Inside a moulded plug, three crimped wires need fixing and the cable needs anchoring before the outer skin goes on. Pull on the cable is 60 N, and none may reach the crimps.

From the plug's rim (y = 0): a rigid collar, 26.5×18.4 mm with 1.8 mm walls, ends at y 33. It is open above and below over 21 mm from y 25. Pockets run forward to y 21.5. Barrels of 4.2 mm end at y 31, at x ±6.5, z −4 and x 0, z 4. From there 3.9 mm cores gather into an 11 mm PVC jacket that starts at y 44. A 1.5 mm gate stub, 0.6 high, stands on the collar's end at x 12.35.

The PVC skin is 30.5×22 mm to y 47, then a 15 mm boot. Leave it 2 mm of cover, 0.8 in the boot. Quantity: 60,000 a year.

PVC fuses to the PVC jacket and to the later skin, so this is a PVC shot moulded in place round the crimped end.

It fills the collar between its walls, including the pockets, and holds each barrel and core where it lies. Behind the collar it is a block 16.4 mm high that narrows from 24.5 to 19 mm as the cores gather. That leaves the skin about 2.8 mm above and below. A 13.1 mm sleeve carries on to y 52 and laps the jacket by 8 mm: 60 N / (π × 11 × 8) = 0.22 MPa of shear, to be proved by a pull test.

Solid, the block would cool slowly. Five 4 mm wells, four from above and one from below, take out material where no barrel lies. The skin fills them and so is keyed as well as fused.

CAD program (CadQuery, mm):

```python
"""Plug inner mould."""

from math import cos, hypot, pi, radians, sin, sqrt
import cadquery as cq

POLE_PITCH, EARTH_OFFSET = 13, 8
POLES = [(-POLE_PITCH / 2, -EARTH_OFFSET / 2), (POLE_PITCH / 2, -EARTH_OFFSET / 2), (0, EARTH_OFFSET / 2)]  # x, z
RIGID_DRAFT, SOFT_DRAFT, PLAY = 0.6, 1, 0.1
INNER_R, WELL_D, WELL_FLOOR, WELL_DRAFT = 3, 4, 0.3, 3
SHROUD_H, SHROUD_L = 25, 21.5
COLLAR_W, COLLAR_H, COLLAR_R, COLLAR_END, COLLAR_WALL = 26.5, 18.4, 3, 33, 1.8
CARRIER_END, WINDOW_W = 25, 21  # solid round the blades' roots, then open for the crimping dies
CARRIER_CORINGS = [(-8, 3.8, 6, 6), (8, 3.8, 6, 6), (0, -4, 3.4, 6)]  # x, z, width, height
FLANGE_Y, FLANGE_T = 22, 1
BARREL_D, BARREL_BORE, BARREL_END = 4.2, 2.6, 31
PLUG_CRIMP_Y, CRIMP_L, CRIMP_BORE = 26, 4, 1.85  # the hexagon leaves the strands 81% of their area
PLUG_INNER = dict(front=COLLAR_END, rear=45, end=52, front_w=25, rear_w=19, height=16.4, sleeve_d=13.1,
                  wells={1: [(x, y) for x in (-6, 6) for y in (29, 37)], -1: [(0, 30.5)]})
POCKET_R = 0.5
STUB_L = 0.6
SHROUD_GATE = ((COLLAR_W - COLLAR_WALL) / 2, COLLAR_END, 0), 1.5
CABLE_D, CORE_D, JACKET_L = 11, 3.9, 27
PLUG_CORES = dict(fan_y=31.5, jacket_y=44)
LAY_R, LAY_ANGLES = 2.4, (210, 330, 90)


def across(y, x=0, z=0):
    """The workplane across an end at y; it looks toward the mating face."""
    return cq.Workplane("XZ", origin=(x, y, z))


def rounded(width, height, radius):
    return cq.Sketch().rect(width, height).vertices().fillet(radius)


def stub(at, diameter):
    """What stays of a gate once its sprue is cut off."""
    return cq.Workplane("ZX", origin=at).circle(diameter / 2).extrude(STUB_L)


def blade_rooms():
    """The room that the three blades' crimped barrels take in a mould."""
    # to a hexagon that holds the barrel's metal
    area = pi / 4 * (BARREL_D**2 - BARREL_BORE**2 + CRIMP_BORE**2)
    corner_r = sqrt(area / (3 * sin(radians(60))))
    crimp_end = PLUG_CRIMP_Y + CRIMP_L
    root = across(PLUG_CRIMP_Y).pushPoints(POLES).circle(BARREL_D / 2).extrude(PLUG_CRIMP_Y - FLANGE_Y - FLANGE_T)
    crimp = across(crimp_end).pushPoints(POLES).polygon(6, 2 * corner_r).extrude(CRIMP_L)
    mouth = across(BARREL_END).pushPoints(POLES).circle(BARREL_D / 2).extrude(BARREL_END - crimp_end)
    return root.union(crimp).union(mouth)


def collar_room():
    """The room within the collar's walls, which covers the crimps and fills the carrier's corings."""
    depth = COLLAR_END - CARRIER_END
    pocket = (
        across(COLLAR_END)
        .placeSketch(rounded(COLLAR_W - 2 * COLLAR_WALL, COLLAR_H - 2 * COLLAR_WALL, POCKET_R))
        .extrude(depth, taper=RIGID_DRAFT)
    )
    window = across(COLLAR_END).rect(WINDOW_W, SHROUD_H).extrude(depth, taper=RIGID_DRAFT)
    block = (
        across(COLLAR_END)
        .rect(COLLAR_W - 2 * COLLAR_WALL + 4 * PLAY, COLLAR_H - 2 * COLLAR_WALL + 4 * PLAY)
        .extrude(COLLAR_END - SHROUD_L)
    )
    room = pocket.union(window).intersect(block)
    for x, z, width, height in CARRIER_CORINGS:
        room = room.union(
            across(CARRIER_END, x, z)
            .placeSketch(rounded(width, height, COLLAR_R - COLLAR_WALL))
            .extrude(CARRIER_END - SHROUD_L, taper=SOFT_DRAFT)
        )
    return room


def cable_room(front, fan_y, jacket_y):
    """The room that the jacket and the cores take in an end's moulds."""
    room = cq.Workplane("ZX", origin=(0, jacket_y, 0)).circle(CABLE_D / 2).extrude(JACKET_L)
    for (x, z), angle in zip(POLES, LAY_ANGLES):
        dx = LAY_R * cos(radians(angle)) - x
        dz = LAY_R * sin(radians(angle)) - z
        reach = hypot(dx, dz)
        # local x runs to the rear, local y from the crimp toward the core's place in the jacket
        plane = cq.Plane(origin=(x, front, z), xDir=(0, 1, 0), normal=(dz, 0, -dx))
        path = (
            cq.Workplane(plane)
            .lineTo(fan_y - front, 0)
            .tangentArcPoint(((fan_y + jacket_y) / 2 - front, reach / 2), relative=False)
            .tangentArcPoint((jacket_y - front, reach), relative=False)
            .lineTo(jacket_y - front + JACKET_L / 2, reach)
        )
        core = cq.Workplane("ZX", origin=(x, front, z)).circle(CORE_D / 2).sweep(path)
        room = room.union(core)
    return room


def drafted_block(front, rear, front_w, rear_w, height, side_r):
    """A block parted at z = 0, with round edges."""
    return (
        cq.Workplane("XY")
        .polyline([(front_w / 2, front), (rear_w / 2, rear), (-rear_w / 2, rear), (-front_w / 2, front)])
        .close()
        .extrude(height / 2, taper=SOFT_DRAFT)
        .faces(">Z")
        .edges("not |X")
        .fillet(side_r)
        .mirror("XY", union=True)
    )


def inner_form(room, front, rear, end, front_w, rear_w, height, sleeve_d, wells):
    """The first shot's outside, with a sleeve on the jacket; wells from above (1) and below (-1) core it out and key the body to it."""
    form = (
        drafted_block(front - 1, rear, front_w, rear_w, height, INNER_R)
        .cut(across(front).rect(2 * front_w, 2 * height).extrude(5))
        .union(room)
        .union(across(end).circle(sleeve_d / 2).extrude(end - rear + 1))
    )
    for side, spots in wells.items():
        well = (
            cq.Workplane("XY", origin=(0, 0, WELL_FLOOR))
            .pushPoints(spots)
            .circle(WELL_D / 2)
            .extrude(height, taper=-WELL_DRAFT)
        )
        form = form.cut(well if side > 0 else well.mirror("XY"))
    return form


# First shot, which pots the crimps and anchors the jacket
result = (
    inner_form(collar_room(), **PLUG_INNER)
    .cut(stub(*SHROUD_GATE))
    .cut(blade_rooms())
    .cut(cable_room(BARREL_END, **PLUG_CORES))
)
```
